This is the pressure tube of a flat air cylinder, clamped lengthwise between two caps.
- The faces of the caps are 91 mm apart. On each, an oval spigot of 61.6 x 35.6 mm reaches 7 mm in, with an O-ring 4 mm from the face.
- The piston's seal and guide strip are made for an oval bore of 62 x 36 mm, with full round ends.
- The piston seal stands 0.45 mm proud of the bore on each side and must go in undamaged.
- Four 6 mm tie rods run outside, at 32 mm and 16.5 mm from the centre.
- Pressure: 6 bar. The piston makes a 54.5 mm stroke for years on little grease.
- Weld spatter outside.
- Yearly need: 1,200.

Milling a deep oval bore is slow and leaves tool marks under the seal. Cylinder tube drawn to the oval in 6063 needs only sawing, facing to 91 mm and a taper at each end. Hard anodising, 25 µm thick, gives the soft alloy a running surface.

The wall is 3.5 mm. Under pressure an oval tries to become round, so its flat sides bend: an estimated 100 N mm per millimetre of length at 6 bar, and 100 / (3.5² / 6) = 49 MPa. The tie rods set the upper limit. A rod's surface is 4.2 mm from the bore at the nearest point, which leaves 0.7 mm of air outside the wall.

Both ends have a 20° taper, 2.2 mm long, which opens the mouth by 0.8 mm a side. It presses the piston seal's lips and the caps' O-rings in gently, and ends before the O-rings' place at 4 mm.

The part in CadQuery (millimetres):

```python
"""Barrel."""

import math
import cadquery as cq

BARREL_L = 91
BORE_W, BORE_H, BARREL_WALL = 62, 36, 3.5  # the area of a 50 mm bore
BARREL_LEAD, SEAL_LEAD_ANGLE = 2.2, 20


def oval(grow):
    """The bore's section, grown or shrunk all round."""
    return cq.Workplane("XY").slot2D(BORE_W + 2 * grow, BORE_H + 2 * grow)


SEAL_LEAD_SLOPE = math.tan(math.radians(SEAL_LEAD_ANGLE))

lead = oval(BARREL_LEAD * SEAL_LEAD_SLOPE).extrude(BARREL_LEAD, taper=SEAL_LEAD_ANGLE)

result = (
    oval(BARREL_WALL)
    .extrude(BARREL_L)
    .cut(oval(0).extrude(BARREL_L))
    .cut(lead)
    .cut(lead.mirror("XY", (0, 0, BARREL_L / 2)))
)
```
